- Sits at the bottom of a spring cylinder that helps lift a robot arm, and keeps two nested compression springs in line.
- Datum: the flat floor of the cylinder's end cap. A spigot 89.7 mm across and 8 mm high rises from it, with a 35 mm piston rod through its middle.
- Outer spring: inside diameter 142, stands on the floor.
- Inner spring: inside 112, outside 136, 724 mm long when free. Its seat is 8 mm above the floor, and it presses with up to 4.2 kN.
- In the worst overrun the piston comes down to 196 mm above the floor.
- The coils slide along the guide at every stroke, without maintenance.
- 200 a year.

At 724 / 124 = 5.8 mean diameters, the inner spring is slender enough to buckle, so it needs support along its length and not just at its end. The guide reaches 188 mm above the floor, which stops 8 mm short of the piston in the worst overrun.

Acetal suits steel coils rubbing on it dry, and at this volume it is simply turned from tube. The sleeve is 110 mm outside, 1 mm clear of the coils all round, and its 90 mm bore drops over the spigot.

A foot 141 mm across and 8 mm high does two jobs: it centres the outer spring, and the inner spring stands on it. Under 4.2 kN, spread over the coil's ring of about 4,700 mm², the pressure is below 1 MPa. The outer edges have 2 mm chamfers so the coils slide on without catching.

The part in CadQuery (millimetres):

```python
"""Spring guide."""

import cadquery as cq

SPRING_STEP, STEP_HIGH, GUIDE_OUTSIDE, GUIDE_BORE, GUIDE_LONG = 141, 8, 110, 90, 188
GUIDE_LEAD = 2  # the coils slide onto it

# the step the spring sits on, and the guide through its coils
solid = (
    cq.Workplane("XY")
    .circle(SPRING_STEP / 2)
    .extrude(STEP_HIGH)
    .edges("%CIRCLE")
    .chamfer(GUIDE_LEAD)
    .union(cq.Workplane("XY").circle(GUIDE_OUTSIDE / 2).extrude(GUIDE_LONG))
    .cut(cq.Workplane("XY").circle(GUIDE_BORE / 2).extrude(GUIDE_LONG))
)

# lead-in at the top, and at the lower end of the bore
solid = solid.faces(">Z").edges().chamfer(GUIDE_LEAD)
solid = solid.faces("<Z").edges(cq.selectors.RadiusNthSelector(0)).chamfer(GUIDE_LEAD)

result = solid
```
